Background: a 220 V coil is wound on this part, which insulates it from the earthed iron inside and at both ends.

- Inside it: an 8 mm steel tube, for which it needs an 8.1 mm bore.
- Ends: insulating cheeks, 15.9 mm across, are cemented on; their inner faces are 18.64 mm apart.
- The winding may reach 15.9 mm in diameter.
- It must take 14,200 turns of 0.056 mm wire, with bare copper filling no more than 58% of the space.
- No straight seam may lead from winding to iron.
- Winding at up to about 110 °C, continuously.
- 200,000 a year.

The copper alone needs 14,200 x 0.00246 = 35 mm², so the space must be at least 60 mm². A moulded bobbin with 0.6 mm walls would leave about 58 mm² between these cheeks. The wall can be 0.48 mm at most (3.42 x 17.68 = 60.5 mm²), which is thin for a moulding. Film is far thinner still and leaves room to spare.

I wind it from four plies of polyimide film, which stands the heat. The wall is 0.1 mm, so the winding starts at 8.3 mm and has 3.8 x 18.44 = 70 mm², a fill of 50%.

A plain tube would leave a seam at each end, straight from the wire to the iron. So the film's edges are fringed and turned out into flanges of 15.9 mm, with the slits staggered from ply to ply, and bonded hot. The cheeks are cemented on these flanges. They are thin and floppy, so side plates must back them during winding.

The model, in build123d:

```python
"""Bobbin. A thin wound barrel leaves the most room for copper. Its ends are turned out into flanges, on which the cheeks are cemented,
so that no seam leads from the winding to the earthed iron."""

from build123d import *

TUBE_HOLE = 8.1
COIL_L = 23
SKIN = 0.8
YOKE_T = 1.2
BOBBIN_END = COIL_L / 2 - SKIN - YOKE_T
BARREL_D, WINDING_D, CHEEK_T = 8.3, 15.9, 0.18
BARREL_L = 2 * (BOBBIN_END - CHEEK_T)
WINDING_L = BARREL_L - (BARREL_D - TUBE_HOLE)
CUT = Mode.SUBTRACT


def turned(section):
    """A round shape from its half section, given as (diameter, z)."""
    with BuildPart() as p:
        with BuildSketch(Plane.XZ):
            with BuildLine():
                Polyline([(d / 2, z) for d, z in dict.fromkeys(section)], close=True)
            make_face()
        revolve(axis=Axis.Z)
    return p.part


def ring(outside, bore, length):
    return turned([(bore, 0), (outside, 0), (outside, length), (bore, length)])


with BuildPart() as p:
    add(Pos(0, 0, -BARREL_L / 2) * ring(WINDING_D, TUBE_HOLE, BARREL_L))
    add(Pos(0, 0, -WINDING_L / 2) * ring(WINDING_D, BARREL_D, WINDING_L), mode=CUT)

result = p.part
```
